- Lid over half of an air shower's roof space. It keeps dust off cables and lamp, and comes off for work on the wiring.
- It closes an open-topped tray, 1214.6 x 997.6 inside, and may not stand above the tray's rim.
- Measured from the tray's middle, two ribs cross at y ±300. Their tops are about 24 wide and lie 0.8 below the rim. Each has M4 nuts at x ±400.
- A foam strip, 3 thick and 8 high, is to seal the gap all round.
- A fitter may kneel on it over the ribs only, with 900 N.
- The whole cabinet may weigh 650 kg, so weight counts.
- Humidity up to 85%, -5 to 45 °C.
- 240 a year.

The ribs carry the fitter, so the cover itself can be thin. I fold it from 0.8 mm stainless 304, which also brings its top level with the tray's rim. It weighs about 8 kg; at 1.2 mm it would weigh about 12.

Its size is 1210.6 x 993.6, which leaves a slot of 2 mm all round. The 3 mm foam strip goes into that slot and is squeezed by a third.

The edges are folded down 12. The bend takes up the first 1.6, and the flat part below it backs the strip over its full 8 mm. The folds also stiffen the edges, which reach about 200 beyond the screws.

The relief at each corner leaves a hole of about 1.6 x 1.6 inside the foam strip, which would let dust into the roof space. The folds also end 1 short of the corner, so a groove runs down behind the strip. I have both filled flush with neutral-cure silicone at all four corners after folding, from the top down to the folds' edge. It cures before the cover is fitted, and stays on the cover when that comes off.

Four screws hold it, two into each rib. The holes are 5 mm for M4, because ribs that are welded in never lie quite true. Laser and press brake need no special tooling for so large and plain a sheet.

The part in build123d (millimetres):

```python
"""Roof cover, drawn upside down: its top lies on z = 0 and its edges are folded toward +z."""

import math
from itertools import cycle, pairwise
from build123d import *

WIDTH = 1720
DEPTH = 2000
BOX = 250
HALF = WIDTH / 2 - BOX
LIGHT = 0.8
SKIN = 1.2
FIT = 0.2
LOOSE = {4: 5, 5: 6, 6: 7}  # clearance holes by thread, where folded or welded pieces have to be lined up
SPACER_HEAD = {5: (10, 1), 6: (13, 1.5)}  # flat heads of the rivet nuts that keep door frames and roof a taped joint off the boxes
FRAME_X, ROOF_X = (HALF - SPACER_HEAD[d][1] for d in (5, 6))
ROOF_L = DEPTH / 2
RIB_Y = (-300, 300)
COVER_SCREW_X = (-400, 400)
COVER_D = 12
COVER_GAP = SKIN + 2
X = Vector(1, 0, 0)
Z = Vector(0, 0, 1)
ABOVE = (Align.CENTER, Align.CENTER, Align.MIN)
HANDS = (-1, 1)  # the two sides of the middle


def corners(along_x, along_y):
    return [Pos(i * along_x / 2, j * along_y / 2) for i in HANDS for j in HANDS]


def holes(places, d, depth):
    with Locations(*places):
        Hole(d / 2, depth)


def strip(start, heading, steps, t):
    """Section of a bent sheet. One face follows the steps, each a length or (radius, turn); the metal lies to its left."""
    at, way = Vector(*start), X.rotate(Axis.Z, heading)
    with BuildSketch() as section:
        with BuildLine():
            Line(at, at + Z.cross(way) * t)
            for step in steps:
                faces = (at, at + Z.cross(way) * t)
                if isinstance(step, tuple):
                    radius, turn = step
                    centre = at + Z.cross(way) * math.copysign(radius, turn)
                    for point in faces:
                        ThreePointArc(*[centre + (point - centre).rotate(Axis.Z, turn * k / 2) for k in range(3)])
                    at, way = centre + (at - centre).rotate(Axis.Z, turn), way.rotate(Axis.Z, turn)
                else:
                    for point in faces:
                        Line(point, point + way * step)
                    at += way * step
            Line(at, at + Z.cross(way) * t)
        make_face()
    return section.sketch


def folded(points, t, *radii):
    """The same, from the sharp corners of that face and their inside radii, which are one thickness if left out."""
    legs = [Vector(*b) - Vector(*a) for a, b in pairwise(points)]
    steps, used = [], 0
    for (leg, after), radius in zip(pairwise(legs), cycle(radii or [t])):
        turn = math.atan2(leg.cross(after).Z, leg.dot(after))
        r = radius + t * (turn > 0)
        setback = r * abs(math.tan(turn / 2))
        steps += [leg.length - used - setback, (r, math.degrees(turn))]
        used = setback
    return strip(points[0], math.degrees(math.atan2(legs[0].Y, legs[0].X)), [*steps, legs[-1].length - used], t)


def tray(length, width, depth, t, ledge=0):
    """A sheet on z = 0 with four edges folded up and its corners relieved; ledge deepens the edge at -y."""
    with BuildPart() as piece:
        Box(length - 6 * t, width - 6 * t, t, align=ABOVE)
        for k, (span, run, high) in enumerate([(length, width, depth), (width, length, depth), (length, width, depth), (width, length, ledge or depth)]):
            extrude(Plane.XZ.rotated((0, 0, 90 * k)) * folded([(span / 2 - 3 * t, 0), (span / 2, 0), (span / 2, high)], t), run / 2 - t - FIT, both=True)
        with Locations(*corners(length, width)):
            Box(6 * t, 6 * t, 6 * t, mode=Mode.SUBTRACT)
    return piece.part


COVER_SCREWS = [Pos(x, y) for y in RIB_Y for x in COVER_SCREW_X]

with BuildPart() as piece:
    add(tray(2 * (ROOF_X - COVER_GAP), ROOF_L - 2 * COVER_GAP, COVER_D, LIGHT))  # its open corners are filled flush with silicone after folding
    holes(COVER_SCREWS, LOOSE[4], LIGHT)

result = piece.part
```
